The knee of a small robot is bent by a nut on a screw. This part carries the nut's push down to an eye, where a flat link takes over.

- Datum: the eye's end face. The link's pin is 13 mm beyond it.
- The eye has a 6 mm bore, 7.2 mm deep, for a permanent joint. A 90° countersink opens its mouth to 7 mm.
- The nut's block runs on its own rail and grips the part at 37 mm from the datum, over 8 mm.
- One plain bush, 7.94 mm bore and 6.35 long, guides the upper end. Its middle is at 117 mm with the knee straight.
- The part rises 66.6 mm from there and must never leave the bush.
- The link pushes or pulls with up to 520 N, at up to 25° to the axis. It lies beside the eye, its middle 7.1 mm from the part's axis.
- The eye's pin must stay square to the nut's block.
- Forty a year; light grease, indoors.

Side load at the eye bends this rod where the nut's block grips it. At 25°, 520 N give 220 N across, 46 mm from the block's edge: 10.1 N m. The other 471 N run along the rod, 7.1 mm beside its axis, and add 3.3 N m at right angles to that. Together they make 10.6 N m, or about 220 MPa in a 7.89 mm rod. Hence 42CrMo4 steel, turned, ground to slide in its bush, and nickel-plated.

The length follows from the straight knee. The bush then ends 120.2 mm from the eye, so the rod is 122 mm long and still fills it.

At the eye's end is a 6.02 mm spigot, 6.5 mm long, for a press fit in the 6 mm bore. A 0.4 mm fillet eases the step in diameter, where the bending is still 4.4 N m: 2.9 from the side load and, at right angles, 3.3 from the link's offset.

Two 2 mm cross holes take pins, one through the eye and one through the nut's block. They are drilled in one jig and lie parallel, so the pins square the eye to the block without any adjustment.

CAD program (CadQuery, mm):

```python
"""Knee rod. z = 0 is the shoulder of the spigot that is pressed into the eye. Both cross holes are drilled in one jig, which squares the eye to the nut block."""

import cadquery as cq

lead_in = 0.3
play, tight = 0.05, 0.01  # tight: by how much the spigot's radius is over that of the eye's bore
pin_d = 2
ROD_BUSH = (7.94, 9.53, 6.35)  # 5/16 x 3/8 x 1/4 inch
rod_d = ROD_BUSH[0]
knee_rod_len = 122
knee_rod_pin = 37
eye_spigot_d = 6
eye_spigot = 6.5
eye_pin = 3.8
shoulder_fillet = 0.4

rod_r = (rod_d - play) / 2

r, spigot = rod_r, eye_spigot_d / 2 + tight
part = (
    cq.Workplane("XZ")
    .moveTo(0, -eye_spigot)
    .lineTo(spigot - lead_in, -eye_spigot)
    .lineTo(spigot, lead_in - eye_spigot)
    .lineTo(spigot, -shoulder_fillet)
    .tangentArcPoint((spigot + shoulder_fillet, 0), relative=False)
    .lineTo(r, 0)
    .lineTo(r, knee_rod_len - 0.5)
    .lineTo(r - 0.5, knee_rod_len)
    .lineTo(0, knee_rod_len)
    .close()
    .revolve(360, (0, 0), (0, 1))
)
pin_holes = (
    cq.Workplane("YZ")
    .pushPoints([(0, z) for z in (-eye_pin, knee_rod_pin)])
    .circle(pin_d / 2)
    .extrude(rod_d, both=True)
)

result = part.cut(pin_holes)
```
